- The sole on which a suction pool cleaner shuffles along. It also lets water and pebbles to 10 mm reach the intake above its middle, and keeps a turning disc from falling off.
- Heights are from the floor; positions from the foot's centre.
- Above: a cover with a 104 mm round journal ending at 13 mm. Four bosses at x ±29, y ±29 have 8 mm noses that end at 9 mm. At x 45, y 0 the head of another screw, 5.5 mm across, hangs down to 11.3 mm, and the sole must clear it.
- Screws go up into the bosses, with 12 mm washers that stop on the noses.
- Soft plugs close the holes: 12.6 mm diameter, 3 high, with a 14 mm ring 1.7 above their lower face, which sits 1 mm off the floor. The owner must be able to prise them out.
- Disc: bore 105, stretched over the sole by hand for replacement.
- Pressed down with up to 150 N while it slides on liner or plaster, in chlorine.
- 50,000 a year.

Sliding on plaster without marking a liner calls for something tough and soft, so the sole is moulded in polyurethane. At 140 mm across it overlaps the disc's bore by 17.5 mm all round, yet the disc can still be stretched over it.

Eight channels, 13 mm wide and 10.5 mm high, lead to a 56 mm mouth and pass the 10 mm pebbles. The treads between them are hollowed from above. That leaves a 3.5 mm floor at the bottom and avoids thick lumps that would sink, except in the four treads that carry the screws. Those are hollow only outside the journal, and on both sides of each screw up to 9 mm of solid is left, which will sink and slow the moulding. Before the tool is cut, each of these eight spots needs a blind hole from above, 3 mm in diameter and 9.5 mm deep, 49 mm from the foot's centre and 9.3° to either side of the screw. The thickest place is then about 7 mm, between screw and mouth.

Each screw seat lies at 8.6 mm, while the boss stops the washer at 9 mm. The 4.4 mm of sole above is thus squeezed by 0.4 mm and can't rattle, however hard the screw is driven. Below the seat, a groove 0.5 mm deep grips the plug's ring, and a notch beside it admits a screwdriver. The tool is two plates; the grooves strip off their pins.

The part in FreeCAD (millimetres):

```python
"""Foot pad. The sole: hollow treads, with channels between them that lead water and dirt to the mouth"""

import FreeCAD as App
import Part
from FreeCAD import Vector
from math import cos, hypot, pi, radians, tan

pad_d, pad_height, pad_web, mouth_d = 140, 13, 2.5, 56
treads, channel_width, tread_floor, tread_wall = 8, 13, 3.5, 3
journal_d = 104
foot_screw_at, foot_screw_seat, pad_squeeze = 29, 9, 0.4  # each washer stops on its boss, and squeezes the sole by a tenth
foot_screws = [(x, y) for x in (foot_screw_at, -foot_screw_at) for y in (foot_screw_at, -foot_screw_at)]
boss_d = 8
plug_d = 12.6
plug_sunk = 1
plug_ring_z = 1.7
plug_groove = 0.5

origin, z_axis = Vector(0, 0, 0), Vector(0, 0, 1)


def taper(length, angle):
    return length * tan(radians(angle))


def revolved(points):
    corners = [Vector(x, 0, z) for x, z in points]
    return Part.Face(Part.makePolygon([*corners, corners[0]])).revolve(origin, z_axis, 360)


def loft(start, start_z, end, end_z):
    wires = []
    for points, z in ((start, start_z), (end, end_z)):
        corners = [Vector(x, y, z) for x, y in points]
        wires.append(Part.makePolygon([*corners, corners[0]]))
    return Part.makeLoft(wires, True, True)


def box_corners(x0, x1, y0, y1):
    return [(x0, y0), (x1, y0), (x1, y1), (x0, y1)]


def mirrored(half):
    return [*half, *((x, -y) for x, y in reversed(half) if y)]


def polar(shape, count, start=0):
    return [shape.rotated(origin, z_axis, start + i * 360 / count) for i in range(count)]


r, bore, channel = pad_d / 2, mouth_d / 2, pad_height - pad_web


def pocket(start, end):
    def corners(inset):
        side = channel_width / 2 + tread_wall + 1 + inset / cos(pi / treads)
        return mirrored([(x, x * tan(pi / treads) - side) for x in (start + inset, end - inset)])
    return loft(corners(0), pad_height, corners(taper(pad_height - tread_floor, 2)), tread_floor)


inner, outer = pocket(bore + 4.5, journal_d / 2 - 3.5), pocket(journal_d / 2 + 0.5, r - 6.5)

rim, z = plug_d / 2, plug_sunk + plug_ring_z
counterbore = revolved([(0, 0), (rim + 0.05, 0), (rim, z - 0.8), (rim + plug_groove, z - 0.4), (rim + plug_groove, z + 0.4), (rim, z + 1.2), (rim - 0.08, foot_screw_seat - pad_squeeze),
                        (boss_d / 2 + 0.1, foot_screw_seat - pad_squeeze), (boss_d / 2 + 0.05, pad_height), (0, pad_height)])
inset = taper(z - 0.4, 3)
notch = loft(box_corners(0, rim + 2.5, -2, 2), 0,
             box_corners(inset, rim + 2.5 - inset, -2 + inset, 2 - inset), z - 0.4)  # notch for prising the plug out
counterbore = counterbore.fuse(notch).removeSplitter()

pad = revolved([(bore + 3, 0), (r - 5, 0), (r - 1, 4), (r - 0.05, channel), (r, pad_height), (bore, pad_height), (bore + 0.2, 4)])
pad = pad.rotated(origin, z_axis, 180 / treads)  # the seam falls in a channel

inset = taper(channel, 2)
half_width = channel_width / 2
groove = loft(box_corners(15, r + 5, -half_width - inset, half_width + inset), 0,
              box_corners(15 + inset, r + 5 - inset, -half_width, half_width), channel)
pad = pad.cut(polar(groove, treads, 180 / treads))
pad = pad.cut(polar(outer, treads))
pad = pad.cut(polar(inner, len(foot_screws)))
pad = pad.cut(polar(counterbore.translated(Vector(hypot(*foot_screws[0]), 0, 0)), len(foot_screws), 45))

result = pad.removeSplitter()
Part.show(result)
```
